The first link of a toy shark's loose tail joins the head to the next link and lets both swing freely in water. Heights are taken from the lower hinge face on the head, and distances aft from that hinge's axis. The head offers two 3.3 mm holes, in faces at 0 and 49.5 mm, and the link swings 20° each way there. The head's rear edge, on which it stops, reaches 8.4 mm aft of the hinge's axis on the back and 5.5 mm on the belly, and runs forward to 11 mm ahead of it at the flanks, 21.5 mm out. At 29 mm aft the next link brings two tongues, 7 mm wide, with outer faces at 3.1 and 47.3 mm and 3 mm pegs that stand 1.4 mm outward; it swings 18° each way. The skin runs from 45.8 mm wide at the front hinge to 43 mm at the rear hinge. A child shaking the tail puts 35 N fore and aft on each front hinge point and 32 N on each rear one. Assembly should need no tools, at 100,000 a year.

Tool-free assembly and 35 N per hinge point suggest snap pegs. The link is an ABS ring with 1.6 mm walls, moulded off a core along the tail between two splits.

Two tongues reach forward, 7 mm wide and 1.2 mm thick, each with a 3 mm peg that enters its hole by 1.2 mm. Slots free the lower one from the belly over 11.5 mm. Pressed straight in, the two pegs must yield 2.4 mm together. The upper tongue, free over only 9.6 mm, takes 0.9 mm of it and the lower one 1.5 mm, which costs 1.5 x 1.2 x 1.5 / 11.5² = 2.0% strain: near ABS's yield, but only for a moment at assembly. In use the 35 N acts 1.4 mm off the tongue's middle: 29 MPa bending plus 4 MPa pull, under ABS's yield but not by much, so the joint gets a pull test.

The pegs are square behind, where a pull bears, and in front too under a 0.5 mm lead-in, so that neither pull nor push rides them out. At the rear, two 3.3 mm holes receive the next link, behind ramps that lead its pegs in. End play is 0.2 mm at each face. The front flanks are cut back in a V, and their edges are the 20° stops.

The part in build123d (millimetres):

```python
"""Segment 1.

y runs aft from the front hinge's axis. The lower hinge face on the head, from which the brief takes heights, is at z = 12.7.
"""

from functools import cache
from math import cos, hypot, radians, sin, tan
from build123d import *

WALL = 1.7
DRAFT = 1
GAP = 0.2
SIDES = (1, -1)  # left, right
BELLY_Z = 11
TAIL = [
    ((10, 65.5), (20, 55.5), (22.2, 34), (20.5, 18), (10, 11)),
    ((9.5, 63.5), (18.5, 54), (21.5, 32), (19.3, 19.5), (9, 13.5)),
    ((7.5, 61), (15.3, 53), (20, 30), (17, 23.5), (7.5, 20)),
    ((6.5, 58.5), (12, 52.5), (15.2, 34), (13, 29.5), (6.2, 26.5)),
    ((5.5, 56), (9.5, 51.5), (11.3, 40), (9.7, 36), (5.3, 32.5)),
    ((4.6, 54.2), (7.4, 51), (8.6, 45), (7.6, 40.5), (4.7, 37.3)),
    ((4, 52.6), (5.8, 50.3), (6.4, 46.5), (5.8, 42.8), (4.2, 40.2)),
]
FLARE = 0.7  # each segment starts this much wider than the one ahead ends
PITCH = (29, 28, 22, 25, 19, 16)
SWING = (20, 18, 18, 18, 18, 18, 30)  # to each side
LIPS = [(8.5, 5.5, 9.5, (21.5, -11)), (10, 6, 8.5, (18.5, -1.5)), (10, 5.5, 7, (15, -1)), (10, 5.5, 5.5, (11.5, 0)),
        (8, 5, 4.5, (9, 0)), (6, 4.5, 3.5, (7, -0.3)), (4.4, 4, 2.8, (5.5, -0.3))]
LINK_WALL = (1.6, 1.6, 1.5, 1.4, 1.3, 1.25)
TONGUE = [(7, 1.2), (7, 1.2), (7, 1.2), (7, 1.35), (6, 2), (5.6, 1.8), (6.8, 2.1)]  # width and thickness
PEGGED = 4  # so many pivots click together; the last three are too low for springy tongues, and have a pin right through
PEG, PEG_CATCH, PEG_LEAD, PEG_PLAY, END_PLAY, PEG_EDGE, SLIDE_DRAFT = 3, 1.2, 0.5, 0.3, 0.2, 0.15, 0.7
SPRING_L, SPRING_SLOT, RAMP = 11.5, 1.2, (2.4, 0.9)  # a tongue bends by 2 % as its peg goes over the ramp in the lip
PIN_D = 2.4
PIN_HEAD = (3.3, 0.75)
PIN_SUNK = 0.5
PIN_LIP = 2.2
PIN_PRESS = 0.03
PIN_PLAY = 0.2
LUG_Z = 62.2


def mirrored(half):
    """The closed outline that a half makes with its mirror image."""
    return [*half, *[(-x, y) for x, y in half[::-1]]]


def oblong(x0, x1, y0, y1):
    return [(x0, y0), (x1, y0), (x1, y1), (x0, y1)]


def turned(point, angle):
    a = radians(angle)
    return point[0] * cos(a) - point[1] * sin(a), point[0] * sin(a) + point[1] * cos(a)


def between(a, b, share):
    return tuple(u + (v - u) * share for u, v in zip(a, b))


def shifted(a, b, distance):
    """The line through a and b, moved to its left: its normal and its distance from the origin."""
    length = hypot(b[0] - a[0], b[1] - a[1])
    nx, ny = (a[1] - b[1]) / length, (b[0] - a[0]) / length
    return nx, ny, nx * a[0] + ny * a[1] + distance


def crossing(one, other):
    (a, b, c), (d, e, f) = one, other
    return (c * e - b * f) / (a * e - b * d), (a * f - c * d) / (a * e - b * d)


def inset(outline, distance):
    """The outline moved inward all round."""
    sides = list(zip(outline, [*outline[1:], outline[0]]))
    way = 1 if sum(a[0] * b[1] - b[0] * a[1] for a, b in sides) > 0 else -1
    lines = [shifted(a, b, way * distance) for a, b in sides]
    return [crossing(lines[k - 1], lines[k]) for k in range(len(lines))]


def prism(outline, z0, z1, draft=DRAFT, corner=0):
    """An outline at z0, drawn up or down to z1; it narrows by the draft on the way."""
    with BuildPart() as body:
        with BuildSketch(Plane.XY.offset(z0)) as plan:
            Polygon(*outline, align=None)
            if corner:
                fillet(plan.vertices(), corner)
        extrude(amount=z1 - z0, taper=draft)
    return body.part


def across(profile, x0, x1):
    """A side view, in y and z, drawn from x0 to x1."""
    with BuildPart() as body:
        with BuildSketch(Plane.YZ.offset(x0)):
            Polygon(*profile, align=None)
        extrude(amount=x1 - x0)
    return body.part


def post(at, z0, z1, d, draft=DRAFT):
    """A boss or core pin, d across at z0; it narrows by the draft toward z1."""
    foot, height = Plane((*at, z0), x_dir=(1, 0, 0), z_dir=(0, 0, z1 - z0)), abs(z1 - z0)
    if not draft:
        return Solid.make_cylinder(d / 2, height, foot)
    return Solid.make_cone(d / 2, d / 2 - height * tan(radians(draft)), height, foot)


def facets(*rings):
    """A body with straight edges through rings of points."""
    return Solid.make_loft([Wire.make_polygon(ring) for ring in rings], ruled=True)


def link_corners(k, y):
    """Half the section of segment k, y behind its front pivot."""
    front = [(x + FLARE * (0 < i < 4), z) for i, (x, z) in enumerate(TAIL[k])]
    return [between(a, b, y / PITCH[k]) for a, b in zip(front, TAIL[k + 1])]


def link_body(k, depth=0):
    """All of segment k that lies deeper than depth under its skin, with both ends left long."""
    ends = (-8 - depth, PITCH[k] + LIPS[k + 1][0] + 1 + depth)
    return facets(*[[(x, y, z) for x, z in inset(mirrored(link_corners(k, y)), depth)] for y in ends])


def lip(j, overhang):
    """Plan of the rear edge at pivot j, from the lip's corner outward."""
    *_, half, (x, y) = LIPS[j]
    return [(half, overhang - half / 8), (x, y), (x * 3, y * 3)]


def lip_reach(j, overhang):
    """Radius that the lip's corner sweeps about pivot j, with some play."""
    return hypot(*lip(j, overhang)[0]) + GAP


def lip_levels(j):
    """Heights and the lip's overhang there: longest on the back, shortest at the widest line."""
    top, wide, low = (TAIL[j][i][1] for i in (0, 2, 4))
    back, belly = LIPS[j][:2]
    return [(top + 3, back + 0.2), (wide - 1, belly - 0.8), (low - 4, belly + 0.1)]


def lip_end(j, z):
    """How far the middle of the lip at pivot j overhangs it, at that height."""
    top, wide, low = lip_levels(j)
    far = top if z > wide[0] else low
    return between(wide, far, (z - wide[0]) / (far[0] - wide[0]))[1]


def behind(j):
    """All that lies behind the rear edge of the link ahead of pivot j."""
    rings = []
    for z, overhang in lip_levels(j):
        half = lip(j, overhang)
        p = [(x, y, z) for x, y in mirrored([*half, (half[-1][0], 50)])]
        rings.append(Wire([*map(Edge.make_line, p, p[1:]), Edge.make_three_point_arc(p[-1], (0, overhang, z), p[0])]))
    return Solid.make_loft(rings, ruled=True)


def ahead(j):
    """All that the link ahead sweeps as pivot j swings; what is left of the next link is its stop."""
    rings, circles = [], []
    for z, overhang in lip_levels(j):
        half = [turned(p, SWING[j]) for p in lip(j, overhang)]
        rings.append([(x, y, z) for x, y in mirrored([*half, (half[-1][0], -50)])])
        circles.append(Wire.make_circle(lip_reach(j, overhang), Plane((0, 0, z), x_dir=(0, -1, 0), z_dir=(0, 0, 1))))
    return facets(*rings) + Solid.make_loft(circles, ruled=True) if j else facets(*rings)


@cache
def seat(j, way):
    """Height of the face round the upper (way 1) or lower (-1) hole of pivot j, on which the tongue runs."""
    if j == 0:
        return LUG_Z if way > 0 else BELLY_Z + WALL
    if j >= PEGGED and way > 0:
        return TAIL[j][0][1] - PIN_LIP
    skin = link_corners(j - 1, PITCH[j - 1] + LIPS[j][way < 0])[0 if way > 0 else 4][1]
    return way * round(min(way * skin - LINK_WALL[j - 1], way * tongue_faces(j - 1, way)[1] - 0.6), 1)


def tongue_faces(j, way):
    """Heights of the outer and inner face of a tongue at pivot j."""
    outer = seat(j, way) - way * END_PLAY
    return outer, outer - way * TONGUE[j][1]


def pocketed(j, way):
    """Whether this seat of pivot j lies further out than the inner face of the rib that runs up to it."""
    return way * seat(j, way) > way * tongue_faces(j - 1, way)[1]


def tongue(j, way, length):
    """A tongue, with its peg if it has one. With a length it runs on under the skin as a rib, and ends as the seat of the next pivot."""
    r, slope, (outer, inner) = TONGUE[j][0] / 2, tan(radians(SLIDE_DRAFT)), tongue_faces(j, way)
    root = lip_reach(j, LIPS[j][way < 0]) + 0.3
    side, end = [(-r, inner), (-r, outer), (root, outer), (root, inner - way * slope * (root + r))], root
    if length:
        pad, face, end = length - TONGUE[j + 1][0] / 2 - 0.5, seat(j + 1, way), length + LIPS[j + 1][way < 0]
        step = [(end + 1, face - way * slope), (pad, face + way * slope * (end - pad)), (pad - 1, inner - way * slope * (pad - 1 + r))]
        plain = [(end + 1, inner - way * slope * (end + 1 + r))]
        side[1:] = [(-r, outer + way * 5), (end + 1, outer + way * 5), *(plain if pocketed(j + 1, way) else step)]
    with BuildPart() as body:
        with BuildSketch():
            Circle(r)
            Polygon(*mirrored([(r, 0), (r + slope * (end + 1), end + 1)]), align=None)
        extrude(amount=80)
        add(across(side, -10, 10), mode=Mode.INTERSECT)
        if j < PEGGED:  # the peg is square to the tongue in front as well, under a short lead-in
            rise = END_PLAY + PEG_CATCH
            with BuildSketch(Plane.XZ):
                peg = [(0, -0.5), (PEG / 2, -0.5), (PEG / 2, rise - PEG_EDGE), (PEG / 2 - PEG_EDGE, rise), (0, rise)]
                Polygon(*[(x, outer + way * h) for x, h in peg], align=None)
            revolve()
            lead = [(-PEG / 2 - PEG_LEAD, rise - 1.7 * PEG_LEAD), (-PEG / 2 + 3 * PEG_LEAD, rise + 1.1 * PEG_LEAD), (-PEG, 3)]
            add(across([(y, outer + way * h) for y, h in lead], -PEG, PEG), mode=Mode.SUBTRACT)
    return body.part


def spring_room(j):
    """What frees the lower tongue of a pegged pivot from the belly: a relief under it that runs out in a ramp, and a slot on each side."""
    r, slope, (outer, inner) = TONGUE[j][0] / 2, tan(radians(SLIDE_DRAFT)), tongue_faces(j, -1)
    plan = mirrored([(r + SPRING_SLOT + 0.3, 0), (r + SPRING_SLOT + 0.1, SPRING_L + 2)])
    under = across([(PEG, outer), (SPRING_L, outer), (SPRING_L + 2, outer - 2), (SPRING_L + 2, outer - 6), (PEG, outer - 6)], -9, 9)
    slots = across(oblong(PEG, SPRING_L, outer - 1, inner + 2), -9, 9) - prism(mirrored([(r, 0), (r + slope * 20, 20)]), 0, 80, 0)
    return (under + slots) & prism(plan, 0, 80, 0)


def ramp(j, way, end):
    """The groove that leads a peg of pivot j in, under a lip that ends at y = end."""
    (length, depth), face, half = RAMP, seat(j, way), PEG / 2 + PEG_PLAY
    stations = [(end - 1.25 * length, -0.25 * depth, half), (end + 0.5 * length, 1.5 * depth, half + 0.6)]
    return facets(*[[(x, y, z) for x, z in oblong(-w, w, face - way * 0.5, face + way * h)] for y, h, w in stations])


def seat_pocket(j):
    """The room for the thick upper tongue of a pinned pivot, open to the rear."""
    half, slope, front = TONGUE[j - 1][0] / 2 + 0.4, tan(radians(SLIDE_DRAFT)), -TONGUE[j][0] / 2 - 0.5
    low, high = tongue_faces(j - 1, 1)[1] - 1, seat(j, 1)
    return facets(*[[(x, y, z) for x, z in inset(oblong(-half, half, low, high), -slope * y)] for y in (front, LIPS[j][0] + 1)])


def rear_rooms(j):
    """What pivot j takes from the inside of the link ahead."""
    if j < PEGGED:
        return [ramp(j, way, lip_end(j, seat(j, way))) for way in SIDES]
    return [seat_pocket(j)] if pocketed(j, 1) else []


def pin_seat(j):
    """Height at which the head of the pin of pivot j bears."""
    return TAIL[j][0][1] - PIN_SUNK


def pivot_hole(j, way, y, skin):
    """A hole of pivot j in a skin at that height: countersunk for a peg; for a pin, tight under its head and a slip fit below."""
    face = seat(j, way) - way * 0.3
    if j < PEGGED:
        d = PEG + PEG_PLAY
        return post((0, y), face, skin + way * 2, d, -DRAFT) + post((0, y), skin - way * 0.6, skin + way * 0.8, d - 0.2, -40)
    if way < 0:
        return post((0, y), face, skin - 2, PIN_D + PIN_PLAY / 2, 0)
    return post((0, y), face, skin, PIN_D - PIN_PRESS, 0) + post((0, y), pin_seat(j), skin + 2, PIN_HEAD[0] + PIN_PLAY, -3)


def pin_eye(j, way):
    """The hole in a tongue that runs on the pin of pivot j."""
    outer, inner = tongue_faces(j, way)
    return post((0, 0), inner - way * 0.2, outer + way * 0.5, PIN_D + PIN_PLAY, 0) + post((0, 0), outer - way * 0.2, outer + way * 0.5, PIN_D + PIN_PLAY, -30)


k = 0
fins = ()

length = PITCH[k]
tongues = [tongue(k, way, length) for way in SIDES]
with BuildPart() as ring:
    add([link_body(k), *fins])
    add(link_body(k, LINK_WALL[k]).cut(*tongues), mode=Mode.SUBTRACT)
    add([ahead(k), Pos(0, length) * behind(k + 1)], mode=Mode.SUBTRACT)
    add([tongue(k, way, 0) for way in SIDES])
    add(spring_room(k) if k < PEGGED else [pin_eye(k, way) for way in SIDES], mode=Mode.SUBTRACT)
    add([Pos(0, length) * room for room in rear_rooms(k + 1)] + [pivot_hole(k + 1, way, length, TAIL[k + 1][0 if way > 0 else 4][1]) for way in SIDES], mode=Mode.SUBTRACT)

result = ring.part
```
